A hood of about 1 kg (0.185 m² of 2 mm aluminium) covers the valves on the side of a benchtop coating machine, and it must stay up by itself while its screws are out. With x from the hood's rear end, y outward from the machine's side panel and z from the underside of the hood's top, the panel offers three M4 threads at x 49, 199 and 349, z −13, while the hood brings two 4.5 mm screw holes at x 11 and 359 and two downward pins, 12 mm long with collars of 5.5 mm, at x 89 and 279, all four at y 16. The hood's underside is flat from x 4 to 366, its front can lean on a box below, and 30 carriers for it are needed a year.

The hood has to rest on something, be located, and then be screwed down. One angle does all three: 5052-H32 sheet, 2 mm thick, cut by laser and folded once.

The upright leaf is 22 mm high and takes the panel's three screws. The shelf reaches 40 mm out with its top at z 0, so the hood's top lies flat on it. At 361 mm long, the angle ends 0.5 mm short of the hood's bends.

The pins drop through 6.5 mm holes. That leaves 0.5 mm round their collars, more than the 0.25 mm round an M4 screw in the hood, so the pins stop the hood from sliding off but don't keep a screw from its thread.

The hood's screws need nuts pressed into the shelf, in holes of 5.4 mm, because 2 mm of sheet would hold fewer than three turns of M4.

CAD program (build123d, mm):

```python
"""Hood hanger. Carries the hood on the left panel. The hood's two pins hang in its shelf, so that it stays when its screws are out

Drawn lying on its upright leaf: x is the brief's x + 11, y is the brief's z + 824 (the height over the bench), and z is the brief's y.
"""

import itertools
from build123d import *

T = 2  # the sheet of hanger and hood, and the inside radius of their bends
BEND = 2 * T
SEAM = 0.5
WELD_STUD_HOLE = 6.5
CLEAR = {3: 3.4, 4: 4.5, 5: 5.5, 6: 6.6}
CLINCH = {3: 4.2, 4: 5.4, 5: 6.4}
HOOD_X = (11, 381)
HOOD_Z = (635, 826)
HANGER_H, HANGER_SHELF, HOOD_PIN_X = 22, 36, (100, 290)
UP = (0, 0, 1)
CUT, MIDDLE = Mode.SUBTRACT, ((0, 0),)


def grid(*axes):
    """Every combination of the coordinates; each is a number or several."""
    return list(itertools.product(*[a if isinstance(a, (tuple, list)) else (a,) for a in axes]))


HANGER_HOLES, HOOD_SCREW_X, HOOD_SCREW_OUT = grid((60, 210, 360), HOOD_Z[1] - 15), (22, 370), 16


def block(x0, x1, y0, y1, z0, z1, mode=Mode.ADD):
    with Locations(((x0 + x1) / 2, (y0 + y1) / 2, (z0 + z1) / 2)):
        Box(abs(x1 - x0), abs(y1 - y0), abs(z1 - z0), mode=mode)


def rod(d, z0, z1, at=MIDDLE, on=Plane.XY, mode=Mode.ADD):
    with Locations(*[on.location * Pos(u, v, (z0 + z1) / 2) for u, v in at]):
        Cylinder(d / 2, abs(z1 - z0), mode=mode)


def drill(d, z0, z1, at=MIDDLE, on=Plane.XY):
    rod(d, z0, z1, at, on, CUT)


def fold(start, end, *legs, t=T, ears=(0, 0)):
    """A flange on an edge of a sheet that lies on z = 0, to the left of that edge.

    Each leg is (angle, flat length) or (angle, flat length, inside radius); a positive angle folds up.
    Ears widen the first flat at the start and at the end, to close a corner.
    """
    edge = Vector(*end) - Vector(*start)
    along = edge.normalized()
    out, up, at = along.cross(Vector(UP)), Vector(UP), Vector(*start, t / 2)

    def section(before, after):
        ends = at - along * before, at + edge + along * after
        return Face(Wire.make_polygon([ends[k] + up * (s * t / 2) for k, s in ((0, -1), (1, -1), (1, 1), (0, 1))]))

    for angle, flat, *radius in legs:
        side = 1 if angle > 0 else -1
        centre = at + up * (side * ((radius[0] if radius else t) + t / 2))
        add(Solid.revolve(section(0, 0), abs(angle), Axis(centre, along * -side)))
        swing = Axis((0, 0, 0), along * -side)
        at = centre + (at - centre).rotate(swing, abs(angle))
        out, up = out.rotate(swing, abs(angle)), up.rotate(swing, abs(angle))
        add(Solid.extrude(section(*ears), out * flat))
        at, ears = at + out * flat, (0, 0)


x0, x1, top = HOOD_X[0] + BEND + SEAM, HOOD_X[1] - BEND - SEAM, HOOD_Z[1] - T
with BuildPart() as part:
    block(x0, x1, top - HANGER_H, top - BEND, 0, T)
    fold((x1, top - BEND), (x0, top - BEND), (90, HANGER_SHELF))
    drill(CLEAR[4], 0, T, HANGER_HOLES)
    drill(CLINCH[4], -top, T - top, grid(HOOD_SCREW_X, HOOD_SCREW_OUT), Plane.XZ)
    drill(WELD_STUD_HOLE, -top, T - top, grid(HOOD_PIN_X, HOOD_SCREW_OUT), Plane.XZ)

result = part.part
```
